Shelf for the moving end of a drag chain on a telescopic boom.

- **Fixed to:** the outer face of an upright steel plate 15 mm thick. At the shelf's height that plate is about 100 mm long, front to rear.
- **Datum:** this face, and the plate's rear edge.
- **Chain end:** 74 mm wide, lying level on the shelf. Its two M6 x 10 screws come from above, through 3 mm of plastic. They stand 31.5 and 67.5 mm out from the face, 45 mm behind the rear edge.
- **Load:** up to 200 N from chain and hoses, in any direction, with every stroke.
- **Room:** stay within 95 mm of the face, as the chain's tray does.
- **Number:** 120 a year, used outdoors.

The chain ends behind the plate that has to carry it, so the bracket is a flat arm that reaches out and then back. I cut it from 6 mm S355 by laser and weld its edge to the plate over 57 mm.

Bending at that seam is small. The chain's middle is 49.5 mm out, so 200 N makes about 10 Nm. On a section 57 mm wide and 6 mm thick (342 mm³) that is 29 MPa. The screws also stand 85 mm behind the seam's middle, and the twist of 17 Nm adds about 25 MPa of shear.

The screw holes are tapped M6 straight into the plate. The screws have 7 mm left below the chain's foot, so they use all 6 mm, and nobody has to hold a nut underneath. The shelf runs out to 92 mm from the face, which supports the full width of the chain. Its free corners are rounded at 8 and 10 mm, since hoses pass close by.

The part in OpenSCAD (millimetres):

```openscad
/*
Chain bracket, with its underside on z = 0 and the chain on top.
The upright plate's outer face is y = -63, and -y points away from it; its rear edge is at about x = -1156, and +x points to the rear.
*/

$fn = 96;

REACH_1 = 990;
REACH_2 = 400;
INNER_HEX = [40, 49];
CHAIN_U = -862;
CHAIN_Y = -112.5;
CHAIN_PITCH = 43;
CHAIN_SCREWS = [-18, 18];
CHAIN_LINKS = 61;
CHAIN_LYING = 7.1;
CHAIN_BEND = 7.8;
CHAIN_SAG = 6.2;
CHAIN_SAG_LINKS = [33, 13];
NOSE_T = 15;
PACKER_T = 8;
NOSE_Y = INNER_HEX[0] + PACKER_T;
NOSE_W = 2 * (NOSE_Y + NOSE_T);

function unit(v) = v / norm(v);

// The points of the arc of radius r at corner here, between its neighbours.
function bend(before, here, after, r) =
    let (back = unit(before - here),
         on = unit(after - here),
         half = acos(back * on) / 2,
         centre = here + unit(back + on) * r / sin(half),
         start = here + back * r / tan(half) - centre,
         from = atan2(start[1], start[0]),
         sweep = sign(cross(-back, on)) * (180 - 2 * half),
         steps = ceil($fn * abs(sweep) / 360))
    [for (i = [0 : steps]) centre + r * [cos(from + sweep * i / steps), sin(from + sweep * i / steps)]];

// A closed outline through corners [x, y] or [x, y, radius].
module outline(corners) {
    n = len(corners);
    points = [for (c = corners) [c[0], c[1]]];
    polygon([for (k = [0 : n - 1])
        each len(corners[k]) < 3
            ? [points[k]]
            : bend(points[(k + n - 1) % n], points[k], points[(k + 1) % n], corners[k][2])]);
}

// A flat piece on z = 0, with holes [x, y, d].
module plate(t, holes = []) {
    linear_extrude(t)
        difference() {
            children();
            for (h = holes)
                translate([h[0], h[1]])
                    circle(d = h[2]);
        }
}

function share(k, first, count) = min(max((k - first) / count, 0), 1);

// Where each link points.
chain_headings = [for (k = [0 : CHAIN_LINKS - 1])
    (180 + CHAIN_SAG) * share(k, CHAIN_LYING, CHAIN_BEND)
    - CHAIN_SAG * share(k, CHAIN_SAG_LINKS[0], CHAIN_SAG_LINKS[1])];

// The links' total run along x.
chain_run = CHAIN_PITCH * ([for (h = chain_headings) cos(h)] * [for (h = chain_headings) 1]);
CHAIN_END_U = CHAIN_U + chain_run + REACH_1 + REACH_2;

y = -NOSE_W / 2;
u = CHAIN_END_U;

plate(6, [for (s = CHAIN_SCREWS) [u, CHAIN_Y + s, 6]])
    outline([
        [-1225, y],
        [-1225, -100, 10],
        [-1170, -155, 10],
        [u + 45, -155, 10],
        [u + 45, -72, 8],
        [-1150, -72, 8],
        [-1168, y]
    ]);
```
